This part hangs a driven wheel and its gearbox under a steering plate. Take the axle as datum, and the wheel's middle plane, which holds the steering axis. The steering plate is round, 256 mm across, and the seat in its underside lies 139 mm above the axle. The tyre's flank stands 40 mm from the middle plane, and the wheel's rim 43 mm. The gearbox body, 130 mm in diameter, passes through the part; its 170 mm flange, with eight M8 screws on a 152 mm circle, bears on the side away from the wheel, 65 mm from the middle plane. The tyre brings 10 kN upwards and, when it skids, 5 kN sideways at the floor, 125 mm below the axle. The axle must lie level with the plate. 100 are needed each year.

The sideways skid decides the thickness. Between wheel and gearbox flange there is room for a 20 mm wall, with 2 mm to the rim and 5 mm to the tyre. Just under its top it bends by 10 kN x 55 mm + 5 kN x 239 mm = 1.75 kN m. Over a width of 184 mm that makes 142 MPa, which S355 carries. Lower down, the bolted gearbox flange stiffens the wall round its bore.

A 20 mm edge alone is a narrow foot against this tipping moment. Two lugs, 25 mm high, widen it to 58 mm. Four M10 screws go into the top edge and two M12 pass up through the lugs.

Wall and lugs are one piece, flame-cut from thick plate and milled. Gearbox seat, gearbox face and top edge are cut in one set-up, so the axle comes out level with no weld to pull it.

The model, in CadQuery:

```python
"""Wheel bracket. About the axle, with y up; z = 0 is the wall's face toward the wheel, 45 mm from the wheel's middle plane, and z runs away from the wheel. It is screwed under the steering plate by its top edge and two lugs."""

import cadquery as cq

LEAD_IN = 0.5
RING_Z, SEAT_DEPTH = (280, 320), 2  # the slewing ring lies between two milled seats
WHEEL_D = 250
AXLE_Z = WHEEL_D / 2
CHEEK_X = (45, 65)
CHEEK_HALF = 92
GEARBOX_D = 130
GEARBOX_CIRCLE = 152
SWIVEL_Z = (RING_Z[0] + SEAT_DEPTH - 20, RING_Z[0] + SEAT_DEPTH)
BRACKET_TOP, BRACKET_LUG, LUG_Y = SWIVEL_Z[0] + SEAT_DEPTH, (58, 25), (50, CHEEK_HALF)  # the wheel bracket's two lugs: reach and height
EDGE_SCREWS, EDGE_THREAD, LUG_SCREWS = [(sum(CHEEK_X) / 2, y) for y in (-60, -20, 20, 60)], 26, [(90, way * sum(LUG_Y) / 2) for way in (-1, 1)]
FREE = {3: 3.4, 4: 4.5, 5: 5.5, 6: 6.6, 8: 9, 10: 11, 12: 13.5, 16: 17.5}  # clearance holes

BRACKET_H = BRACKET_TOP - AXLE_Z

thick, (reach, high) = CHEEK_X[1] - CHEEK_X[0], BRACKET_LUG

# the wall, with the gearbox's seat and a bolt circle that straddles the axes
p = (
    cq.Workplane("XY")
    .moveTo(-CHEEK_HALF, 0)
    .threePointArc((0, -CHEEK_HALF), (CHEEK_HALF, 0))
    .lineTo(CHEEK_HALF, BRACKET_H)
    .lineTo(-CHEEK_HALF, BRACKET_H)
    .close()
    .moveTo(0, 0)
    .circle(GEARBOX_D / 2)
    .polarArray(GEARBOX_CIRCLE / 2, 22.5, 360, 8)
    .circle(8 / 2)
    .extrude(thick)
)

# the seat's lead-in: its rim lies between the bolt holes and the outer arc in radius
p = p.faces(">Z").edges(cq.selectors.RadiusNthSelector(1)).chamfer(LEAD_IN)

# the two lugs
lugs = (
    cq.Workplane("XY", origin=(0, 0, thick))
    .pushPoints([(way * sum(LUG_Y) / 2, BRACKET_H - high / 2) for way in (1, -1)])
    .rect(LUG_Y[1] - LUG_Y[0], high)
    .extrude(reach - thick)
)
p = p.union(lugs)

# screw holes, down from the top edge
top = cq.Workplane("XZ", origin=(0, BRACKET_H, 0))
p = p.cut(top.pushPoints([(y, x - CHEEK_X[0]) for x, y in LUG_SCREWS]).circle(FREE[12] / 2).extrude(high))
for d, depth in ((10, EDGE_THREAD), (8.5, EDGE_THREAD + 5)):
    p = p.cut(top.pushPoints([(y, x - CHEEK_X[0]) for x, y in EDGE_SCREWS]).circle(d / 2).extrude(depth))

result = p
```
